A stack of fixed ring magnets sets the preload in a pump's rotor bearing. We need the part that moves this stack up or down by 0.5 mm after the pump has been closed.

Use the stack's top face as zero. The top magnet is 18 mm outside and 12 mm inside. A fixed post through it is threaded M12 x 0.5 from -1 to +4.5 mm. A spring under the stack pushes up with about 100 N. Round it the rotor spins at 90,000 rpm: its magnets have a 19 mm bore up to +0.2 mm, then a ring with a 22.5 mm bore reaches +3.5 mm. A fixed carrier lies above +4.5 mm; a thin tool can pass through it outside 14 mm diameter, between three evenly spaced arms 3 mm wide.

The setting must hold in running. High vacuum, no lubricant. Yearly quantity 1,500.

Fine axial setting from above suggests a ring nut on the post. One turn moves the magnets 0.5 mm. The spring keeps the thread loaded one way, which removes backlash and holds the setting by friction.

A 15 mm nose, 1.3 mm high, presses on the top magnet. It lifts the wider flange 1.1 mm above the spinning magnets, still 0.6 mm at the lowest setting. The flange is 21 mm across, with 0.75 mm radial clearance to the rotor. Total height is 3.8 mm, so 0.2 mm remains below the carrier at the highest setting.

Six 1.5 mm holes on a 17.5 mm circle take a pin key and lie outside the carrier's closed centre. They go right through, so they trap no gas. The key needs three pins 120° apart, one for each gap between the carrier's arms. It swings nearly 90° from arm to arm, and with a hole every 60° it can be lifted, set back and turned again until the magnets have moved 0.5 mm. Two opposite pins would get only about 30° and find no next hole. Turned 6061-T6 is non-magnetic and leaves the magnets' field alone. It stays bare and is vacuum-cleaned.

CAD program (build123d, mm):

```python
"""Magnet adjuster."""

from collections import namedtuple
from build123d import *

EDGE = 0.2  # broken edges
Thread = namedtuple("Thread", "d pitch core")
M12 = Thread(12, 0.5, 11.5)
ADJUSTER_D = 21
ADJUSTER_L = 3.8
NOSE_D = 15
NOSE_L = 1.3
PIN_HOLES, PIN_HOLE, PIN_CIRCLE = 6, 1.5, 17.5  # a pin key between the carrier's arms sets the magnets' height, 0.5 either way


def stepped(origin, *steps, bore=False):
    """Turned contour as (diameter, z above origin), from steps of (diameter, top[, chamfer])."""
    way, points, low = -1 if bore else 1, [], 0
    for i, (d, top, *given) in enumerate(steps):
        c, high = given[0] if given else EDGE, top - origin
        proud = [c > 0 and (not 0 <= j < len(steps) or way * (d - steps[j][0]) > 2 * c) for j in (i - 1, i + 1)]
        points += [(d - 2 * way * c, low), (d, low + c)] if proud[0] else [(d, low)]
        points += [(d, high - c), (d - 2 * way * c, high)] if proud[1] else [(d, high)]
        low = high
    return points


def section(outside, inside=None):
    """Half section between two contours, to revolve."""
    inside = inside or [(0, outside[0][1]), (0, outside[-1][1])]
    with BuildSketch(Plane.XZ) as half:
        Polygon(*[(d / 2, z) for d, z in outside + inside[::-1]], align=None)
    return half.sketch.face()


ADJUSTER = stepped(0, (NOSE_D, NOSE_L), (ADJUSTER_D, ADJUSTER_L))

with BuildPart() as adjuster:
    revolve(section(ADJUSTER))
    Hole(M12.d / 2)
    with PolarLocations(PIN_CIRCLE / 2, PIN_HOLES):
        Hole(PIN_HOLE / 2)

result = adjuster.part
```
